Design the base that closes the rear of a vacuum gauge tube and brings six electrical pins through, 3,000 a year. Datum: the plane where the insulators' shoulders stand, on the tube's axis, z toward the chamber.

- **Insulators:** six of alumina, with metallised shanks ground to 2.92 mm beforehand, reaching to z = -5.5. Shoulders are 3.6 mm across. Centres (x, y): (0, 0), (±5.9, 0.95), (±4.0, -5.12), (0, -6.5). Each must seal, and its rear end must stand at least 1 mm clear of earthed metal.
- **Envelope:** stainless tube, 19.6 mm outside and 18.4 mm inside, ending at z = 3. It must be centred and sealed, without the joint's heat cracking the ceramics.
- **Pin guard:** a sleeve of 18.6 mm bore comes from behind and stops at z = -1.
- **Shield:** two feet, 2 mm wide, stand at z = 0 around (±2.2, 6.4).
- **Loads:** 1 bar from outside, 30 N in all; knocks of 50 g.
- **Bake:** 200 °C.

Six ceramic seals have to survive brazing, a weld close by and repeated bakes. I choose Kovar because its expansion is close to alumina's, while stainless steel's is more than double. It is turned from bar, drilled and reamed, then annealed, because braze can crack stressed Kovar. Nickel plating helps the braze to wet.

The seats are 3.0 mm, which leaves 0.08 mm on the diameter for metallising, plating and braze. The base is 4 mm thick, so each braze is 4 mm long and 1.5 mm of insulator still stands out behind.

The envelope ends 3 mm ahead of the face where the ceramics stand. I bridge that distance with a lip only 0.6 mm thick, which carries little weld heat back. A bead round its top, 20.4 mm across, laps the envelope by 0.4 mm to centre it and melts into the seam.

At the rear, a seat of 18.55 mm diameter and 3 mm length takes the guard, which stops against a step.

The model, in OpenSCAD:

```openscad
// Header.

$fn = 96;

BREAK = 0.3;
END_D = 19.6;
END_BORE = 18.4;
WELD_FIT = 0.05;
HEADER_T = 4;
HEADER_HOLE = 3;
// the thin lip keeps the weld from the ceramics; its bead centres the envelope
LIP_H = 3;
BEAD_D = 20.4;
BEAD_H = 0.8;
PIN_D = 1;
GUARD_BORE = 18.6;
GUARD_LAP = 3;
FOIL = 0.3;
GRID_D = 11;
GRID_WIRE = 0.2;
COLLECTOR_D = 0.3;
// the three filament pins
FEED_R = 6.5;
FEED_ANGLE = 38;
GRID_Y = PIN_D / 2 + FOIL + COLLECTOR_D / 2;  // the grid stands off centre, away from the filaments
POST_X = (GRID_D - GRID_WIRE - PIN_D) / 2;
eps = 0.01;

function polar(r, angle) = [r * cos(angle), r * sin(angle)];

GRID_PINS = [for (s = [-1, 1]) [s * (POST_X + PIN_D), GRID_Y]];
LONG_PINS = concat(GRID_PINS, [for (s = [-1, 0, 1]) polar(FEED_R, 270 + s * FEED_ANGLE)]);  // then spare filament, common, working filament
PINS = concat([[0, 0]], LONG_PINS);  // the collector's short pin is in the middle

seat = (GUARD_BORE - WELD_FIT) / 2;
shoulder = GUARD_LAP - HEADER_T;
bead = LIP_H - BEAD_H / 2;
top = LIP_H + BEAD_H / 2;

module body() {
    rotate_extrude()
        polygon([
            [0, -HEADER_T], [seat - BREAK, -HEADER_T], [seat, -HEADER_T + BREAK],
            [seat, shoulder], [END_D / 2, shoulder], [END_D / 2, bead],
            [BEAD_D / 2, bead], [BEAD_D / 2, top], [0, top]
        ]);
}

module header() {
    difference() {
        body();
        cylinder(d = END_BORE, h = top + eps);
        translate([0, 0, top - BEAD_H / 2])
            cylinder(d = END_D + WELD_FIT, h = BEAD_H / 2 + eps);
        for (p = PINS)
            translate([p[0], p[1], -HEADER_T - eps])
                cylinder(d = HEADER_HOLE, h = HEADER_T + 2 * eps);
    }
}

header();
```
